We need a retainer for the turntable of a leg prosthesis, 1,000 a year. A steel flange turns in a bowl; your part keeps it from lifting out.

Heights are from the bowl's bearing floor. The flange is 40.8 mm across and 4.0 mm thick. Its top is flat from radius 18.8 to 20.4 mm; inside that, a dome 36 mm across rises through your part. The bowl has a shoulder at 4.04 mm, a 43 mm bore above it that can be threaded, and its top edge at 8.8 mm. Don't rise above 9 mm. The receiver overhead tilts 7 degrees any way, and its lower edge then dips to 7.5 mm at radius 19.5 mm.

The load is 1,226 N down with 98 Nm of bending. The wearer turns the joint by hand, in rain and sweat. A workshop must be able to take it apart.

Bending tries to lift one side of the flange. At a radius of 19.6 mm, 98 Nm give a peak of 81 N per mm, less 10 from the weight. On a land 1.5 mm wide that is 47 MPa, with sliding, so I choose stainless 420, tempered, with a ground thrust face.

It is a turned ring with an M43 × 0.75 thread. The fine pitch gives several turns in a height of only 4.8 mm. The ring seats on the bowl's shoulder, which leaves the flange 0.04 mm to turn in, however hard the ring is tightened. Thread, bore and thrust face are cut in one chucking, so they run true.

The bore is 36.2 mm, 0.1 mm clear of the dome all round, and its lower edge has a chamfer of 0.8 mm for the flange's root radius, out to radius 18.9 mm. One of 0.6 mm would end at radius 18.7 mm, 0.1 mm short of the flange's flat, so a lifted flange would bear on that edge first. On top the bore steps out to 39.4 mm, which lets the tilted receiver dip in. Two notches, 3.2 mm wide, take a face spanner.

Tightness alone can't be trusted to keep the ring from unscrewing. The flange drags on it whenever the joint is turned, and if it backs out, the leg comes off. So I have it fitted with a few drops of low-strength threadlocker on the clean thread, none on the thrust face; the spanner can still break that loose. Stainless steel cures it slowly, so the threads are wiped with activator first. Whenever the ring has been out, its thread is cleaned and locked afresh.

The part in CadQuery (millimetres):

```python
"""Rotator ring, thrust face down. The bowl's bearing floor, from which the brief counts heights, is at z = 31.2."""

import cadquery as cq

PLAY = 0.04  # running clearance above the flange
DOME_EDGE_R = 18
BOWL_TOP = 40
BOWL_FLOOR = 31.2
FLANGE_THICKNESS = 4
ROOT_R = 0.8  # of the flange's root, which the bore's chamfer clears
RING_FOOT = BOWL_FLOOR + FLANGE_THICKNESS + PLAY
RING_THREAD = 43  # fitted with low-strength threadlocker
RING_SECTION = [
    (DOME_EDGE_R + 0.1, RING_FOOT + ROOT_R), (DOME_EDGE_R + 0.1 + ROOT_R, RING_FOOT), (RING_THREAD / 2 - ROOT_R, RING_FOOT), (RING_THREAD / 2, RING_FOOT + ROOT_R),
    (RING_THREAD / 2, BOWL_TOP), (20.2, BOWL_TOP), (19.7, 38.5), (DOME_EDGE_R + 0.1, 38.5),
]
RING_NOTCH = (3.2, 1.2)  # width and depth, for a face spanner

notch_width, notch_depth = RING_NOTCH
notch = (
    cq.Workplane("XY", origin=(0, 0, BOWL_TOP))
    .rect(2 * RING_THREAD, notch_width)
    .extrude(-notch_depth)
)

ring = (
    cq.Workplane("XZ")
    .polyline(RING_SECTION)
    .close()
    .revolve(360, (0, 0, 0), (0, 1, 0))
    .cut(notch)
)

result = ring
```
